- Needed: 60,000 a year, for the signal terminals of a power supply.
- Job: clamp a pushed-in wire of up to 1.5 mm² against a copper bar with at least 5 N, resist a pull, and let go when a screwdriver presses it.
- Datum: wire axis at the terminal's face; y toward the contact, z inward.
- Bar: contact face at y = 0.9. An opposite flange faces it at y = −12.6, from z = 6 to 14.5, and can support the spring.
- Room across: 3.6 between chamber wall and bar web; the bend between web and flange has an inner radius of 0.5. The chamber starts at z = 3.6 and ends at 14.5. Ahead of the bar, up to z = 6, a ledge on the web's side narrows the room to 3.4.
- The wire leaves its funnel at z = 8.4.
- Blade: 2.5 wide, enters along z at y = −4. A stop limits the swing to about 20°.
- Indoor air, ten years.

A wire must push its way in yet not pull out, so the clamping leg has to lean with the direction of entry. I make a hairpin from 0.4 mm strip of 301 stainless, which is springy and needs no plating.

- **Fixed leg:** it lies on the flange at y = −12.6 and runs 8.5 from the bow's centre to the chamber's end, so it can't slide back.
- **Bow:** 2.4 outer radius, six thicknesses. It shares the bending with the legs when the blade opens the clamp.
- **Free leg:** 60° to the wire. Unloaded, its tip would stand 0.3 past the contact face, so it is preloaded even without a wire. Its edge would then be at z = 9.8; pressed back to the contact face, the leg also swings inward and lands at about z = 10.5, some 2 behind the funnel.
- **Width:** 3.2, which leaves the bow 0.1 on each side between chamber wall and ledge. The edge stays 0.3 from the web and reaches 0.2 into the bar's bend, where the copper rises by only 0.04.

The strip is sheared, formed and not tumbled, because the sharp edge has to bite. I estimate 8–10 N on the wire; force and pull are still to be tested.

CAD program (CadQuery, mm):

```python
"""Small spring."""

from math import cos, radians, sin
import cadquery as cq

PANEL_T = 2
PLAY = 0.1

# Clamp: to 1.5 mm2 stripped 8
ROOM = 4.2
SPAN = 13.5
THROAT = 0.9
BAR_T = 0.6
BAR_R = 0.5
SPRING_T = 0.4
BOW = 2.4

# Block
PROUD = 0.5
DEPTH = 16

CELL_T = 1
PLUG_H = 1.5
SLOPE = 60
PRELOAD = 0.3


def hairpin(r, opening, fixed, free):
    """Points along a bow about the origin: its fixed leg runs along v, and its free leg opens toward u."""
    a = radians(opening)
    return [
        (-r, fixed),
        (-r, 0),
        (-r * sin(a / 2), -r * cos(a / 2)),
        (r * cos(a), -r * sin(a)),
        (r * cos(a) + free * sin(a), free * cos(a) - r * sin(a)),
    ]


# Where (z) a block widens behind the panel, on which it bears when a wire is pulled
shoulder = PROUD + PANEL_T + PLAY

# The free edges (x) of a current bar's flanges
cage_x = (ROOM + BAR_T) / 2 - ROOM + PLAY

spring_width = ROOM - PLAY - BAR_T - 0.6 * BAR_R

# Centre (y, z) of a clamp spring's bow
y, z = THROAT - SPAN + BOW, shoulder + CELL_T + BOW

leg_length = (SPAN + PRELOAD - BOW * (1 + cos(radians(SLOPE)))) / sin(radians(SLOPE))

legs = (SLOPE, DEPTH - PLUG_H - z, leg_length)
outer = hairpin(BOW, *legs)
inner = hairpin(BOW - SPRING_T, *legs)

spring = (
    cq.Workplane("YZ", origin=(cage_x, y, z))
    .moveTo(*outer[0])
    .lineTo(*outer[1])
    .threePointArc(outer[2], outer[3])
    .lineTo(*outer[4])
    .lineTo(*inner[4])
    .lineTo(*inner[3])
    .threePointArc(inner[2], inner[1])
    .lineTo(*inner[0])
    .close()
    .extrude(spring_width)
)

result = spring
```
